This shaft turns air pressure on two opposed vanes into torque, up to 7.5 N m at 1 MPa. Datum: its axis and the actuator's mounting face, z=0, +z rearward.

- Customer's arm: 8 g7 end, tip z=−22, key 3x3x14 starting 2 mm from the tip; 30 N sideways at z=−20, 25 N thrust.
- Magnet lever: 8 mm end, tip z=53, with a flat 8 mm long and 1 mm deep facing the keyway's side.
- Bearing inner rings, 8 mm bore: inward faces at z=−0.44 and 38.2.
- O-rings 8.6x1.2 run on 9 mm at z=0.3 to 1.9 and 35.8 to 37.4.
- Chamber: 33 mm bore, z=3.5 to 34. Rubber is moulded onto the vanes, and rubber collars seal the hub at both end walls.
- Two fixed seals run on a 10 mm hub and come within 44.5° of a vane.
- Stop faces lie 2.4 mm from a vane's mid-plane; rubber pads fill part of that.

Opposite chambers must share air. Greased inside, 5 to 60 °C. Yearly need: 20,000.

Torque and air load meet at the vane roots, so shaft and vanes are one forging in 42CrMo4. It is turned, milled, hardened and ground.

- Vanes are 2.4 mm thick and 27.5 mm long. Air at 1 MPa bends the root with 30.5 × 11.5² / 2 = 2,020 N mm, or 76 MPa, a little more where the cross holes cut into it. The thickness leaves 1.2 mm a side for rubber pads.
- They end at 15 mm radius, 1.5 mm short of the bore, so that only rubber touches it.
- The keyway is 1.8 mm deep and leaves a 6.2 mm round core: 160 MPa of shear at 7.5 N m.
- Two 1.5 mm cross holes join opposite chambers, at z=12 and 24 so that they don't meet. They open 18 degrees from the vanes, where the fixed seals never reach.
- Shoulders stand 0.05 mm from each inner ring and carry the thrust.
- A taper from 8.6 to 9 mm leads each O-ring onto its land.
- Grooves 8.2 mm across hold the rubber collars.
- The centre holes for grinding are 60° cones, 2.4 mm wide at the mouth, each with a 1 mm pilot hole that ends 2.5 mm below the tip face. A 60° centre needs 2.1 mm at that mouth, so its point stays 0.4 mm clear; in a plain 90° cone, 1.2 mm deep, it would stand on its point.

The part in FreeCAD (millimetres):

```python
"""Vane shaft. The vanes lie along x; keyway and flat face +x. The stopper seals run on the polished hub."""

import math
import FreeCAD as App
import Part
from FreeCAD import Vector

lead = 0.3
body_len = 40
pilot_h = 5
rear_boss_h = 2
hub_d = 10
chamber_from = 3.5
chamber_to = 34
land_d = 9
shaft_ring_d = 8.6
backup_t = 0.76
bearing_w = 3.5
end_play = 0.1
shaft_d, shaft_fit, long_end, tip_chamfer = 8, 0.012, 22, 0.5  # ends 8 g7, which slide into the bearings
short_end, flat_len, flat_depth = 13, 8, 1
key_w, key_len, key_depth, key_from = 3, 14, 1.8, 2  # keyway for a DIN 6885 key 3 x 3 x 14
centre_d, relief_d, relief_w, land_lead = 2.4, 7.6, 0.8, 0.7  # ground between centres
centre_pilot_d, centre_depth = 1, 2.5  # the pilot hole under each 60 degree cone keeps the centre's point free
blade_t, blade_r, blade_gap, root_r = 2.4, 15, 1.5, 0.76  # steel core of the vanes
collar_d, collar_w, collar_reach = 8.2, 0.8, 0.7  # grooves for the rubber collars, across each end wall's plane
passage_d, passage_angle, passage_zs = 1.5, 18, (12, 24)  # each joins two opposite chambers, from root to root
bare_r = 7.8
hub_r = hub_d / 2
front_bearing_z, rear_bearing_z = backup_t + lead - pilot_h, body_len + rear_boss_h - lead - bearing_w
front_shoulder, rear_shoulder = front_bearing_z + bearing_w + end_play / 2, rear_bearing_z - end_play / 2
shaft_from, shaft_to = -long_end, body_len + short_end
blade_from, blade_to = chamber_from + blade_gap, chamber_to - blade_gap
lever_z, flat_x = shaft_to - flat_len, shaft_d / 2 - flat_depth


def shaft_end(tip, shoulder, wall_z):
    """(radius, z) from a tip of the shaft to the hub: centre hole, journal, bearing shoulder, the O-ring's lead-in and land, and the collar's groove."""
    way, end, land = math.copysign(1, shoulder - tip), (shaft_d - shaft_fit) / 2, land_d / 2
    relief, groove_from, groove_to = shoulder - way * relief_w, wall_z - way * collar_reach, wall_z + way * collar_w
    pilot, cone_end = centre_pilot_d / 2, tip + way * (centre_d - centre_pilot_d) / 2 / math.tan(math.radians(30))
    pilot_end = tip + way * (centre_depth - pilot / math.tan(math.radians(59)))  # where the drill's point begins
    return [(0, tip + way * centre_depth), (pilot, pilot_end), (pilot, cone_end), (centre_d / 2, tip), (end - tip_chamfer, tip), (end, tip + way * tip_chamfer), (end, relief),
            (relief_d / 2, relief), (relief_d / 2, shoulder), (shaft_ring_d / 2, shoulder), (land, shoulder + way * land_lead),
            (land, groove_from), (collar_d / 2, groove_from), (collar_d / 2, groove_to), (hub_r, groove_to)]


def vane_core():
    y, z = blade_t / 2, blade_from
    tip_x, root_x = math.sqrt(blade_r**2 - y**2), math.sqrt(hub_r**2 - y**2)
    section = Part.Wire([
        Part.Arc(Vector(tip_x, -y, z), Vector(blade_r, 0, z), Vector(tip_x, y, z)).toShape(),
        Part.LineSegment(Vector(tip_x, y, z), Vector(root_x, y, z)).toShape(),
        Part.Arc(Vector(root_x, y, z), Vector(0, hub_r, z), Vector(-root_x, y, z)).toShape(),
        Part.LineSegment(Vector(-root_x, y, z), Vector(-tip_x, y, z)).toShape(),
        Part.Arc(Vector(-tip_x, y, z), Vector(-blade_r, 0, z), Vector(-tip_x, -y, z)).toShape(),
        Part.LineSegment(Vector(-tip_x, -y, z), Vector(-root_x, -y, z)).toShape(),
        Part.Arc(Vector(-root_x, -y, z), Vector(0, -hub_r, z), Vector(root_x, -y, z)).toShape(),
        Part.LineSegment(Vector(root_x, -y, z), Vector(tip_x, -y, z)).toShape(),
    ])
    vanes = Part.Face(section).extrude(Vector(0, 0, blade_to - blade_from))
    roots = [e for e in vanes.Edges
             if abs(e.CenterOfMass.x) < hub_r and abs(abs(e.CenterOfMass.y) - blade_t / 2) < 0.01]
    return vanes.makeFillet(root_r, roots)


def keyway():
    x, y = shaft_d / 2 - key_depth, key_w / 2
    low, high = shaft_from + key_from, shaft_from + key_from + key_len
    slot = Part.Wire([
        Part.LineSegment(Vector(x, y, low + y), Vector(x, y, high - y)).toShape(),
        Part.Arc(Vector(x, y, high - y), Vector(x, 0, high), Vector(x, -y, high - y)).toShape(),
        Part.LineSegment(Vector(x, -y, high - y), Vector(x, -y, low + y)).toShape(),
        Part.Arc(Vector(x, -y, low + y), Vector(x, 0, low), Vector(x, y, low + y)).toShape(),
    ])
    return Part.Face(slot).extrude(Vector(key_depth, 0, 0))


profile = [*shaft_end(shaft_from, front_shoulder, chamber_from), *shaft_end(shaft_to, rear_shoulder, chamber_to)[::-1]]
points = [Vector(r, 0, z) for r, z in profile]
shaft = Part.Face(Part.makePolygon(points + points[:1])).revolve(Vector(0, 0, 0), Vector(0, 0, 1), 360)
shaft = shaft.fuse(vane_core()).removeSplitter()

# The mouths lie in the vanes' roots, where no stopper seal comes
for z, side in zip(passage_zs, (1, -1)):
    angle = math.radians(side * passage_angle)
    along = Vector(math.cos(angle), math.sin(angle), 0)
    shaft = shaft.cut(Part.makeCylinder(passage_d / 2, 2 * bare_r, Vector(0, 0, z) - along * bare_r, along))

shaft = shaft.cut(keyway())
shaft = shaft.cut(Part.makeBox(flat_depth + 1, shaft_d, flat_len, Vector(flat_x, -shaft_d / 2, lever_z)))

result = shaft
Part.show(result)
```
